- Eight of these hold the swing bolts at the rim of a steam steriliser's vessel. 12,000 are needed a year.
- Vessel ring: 304 stainless steel, 446 mm outside diameter, 30 mm high.
- Bolt pivot: a 10 mm pin, horizontal and tangential, 238 mm from the vessel's axis and level with the middle of the ring.
- Bolt: its eye is 20 mm across and 13 mm wide, its shank 12 mm thick. It swings from upright outward through 108°.
- Room, from the pin's axis: the cabinet's deck lies 17 mm below, the lid's lugs 22 mm above.
- Load: upward, in the water test at 2.86 bar. π × 213² × 0.286 / 8 = 5.1 kN, plus an estimated 0.8 kN of gasket force, makes 5.9 kN.
- It gets hot, damp and wiped with disinfectant.

The fork has to pass 5.9 kN from a pin to the vessel ring and leave the bolt free to swing out. I make it in 304, like the ring, so that it can be welded on and stands the disinfectant. At 12,000 a year, investment casting gives the slot and the curved back without milling. Only the 10.1 mm pin hole is drilled, in line through both cheeks.

- The slot is 15 mm wide, 1 mm clear on each side of the eye. Its floor is 11 mm behind the pin, also 1 mm clear. It is open above and in front, where the shank swings, and below as well.
- Each cheek is 15.5 mm thick and 30 mm high. At the slot's floor, 5.9 kN × 11 mm over both cheeks gives 14 MPa.
- The back is hollowed to 223 mm radius, so it lies against the ring for welding.
- Outer edges are rounded 1.5 mm, which suits casting and wiping.

The model, in build123d:

```python
"""Fork."""

from build123d import *

RING_R = 223
RING_H = 30
BOLT_R = 238
EYE_D = 20
PIN_D = 10
FORK_W = 46
FORK_SLOT = 15
REACH = 15
CAST_R = 1.5


def rod(d, low, high):
    return Solid.make_cylinder(d / 2, high - low, Plane.XY.offset(low))


def ring_block(width, low, high):
    """A block at the bolt circle whose back fits the ring."""
    with BuildPart() as block:
        with Locations((REACH, 0, low)):
            Box(3 * REACH, width, high - low, align=(Align.MAX, Align.CENTER, Align.MIN))
        fillet(block.edges(), CAST_R)
        with Locations((-BOLT_R, 0)):
            add(rod(2 * RING_R, low, high), mode=Mode.SUBTRACT)
    return block.part


def fork_casting():
    with BuildPart() as fork:
        add(ring_block(FORK_W, -RING_H / 2, RING_H / 2))
        with BuildSketch():
            with Locations((-EYE_D / 2 - 1, 0)):
                RectangleRounded(3 * REACH, FORK_SLOT, CAST_R, align=(Align.MIN, Align.CENTER))
        extrude(amount=RING_H, both=True, mode=Mode.SUBTRACT)
    return fork.part


sheet = fork_casting()
holes = [(0, 0, PIN_D + 0.1)]
face = Rot(X=90)
depth = 2 * FORK_W

with BuildPart() as plate:
    add(sheet)
    add([face * Pos(x, y) * rod(d, -depth / 2, depth / 2) for x, y, d in holes], mode=Mode.SUBTRACT)

result = plate.part
```
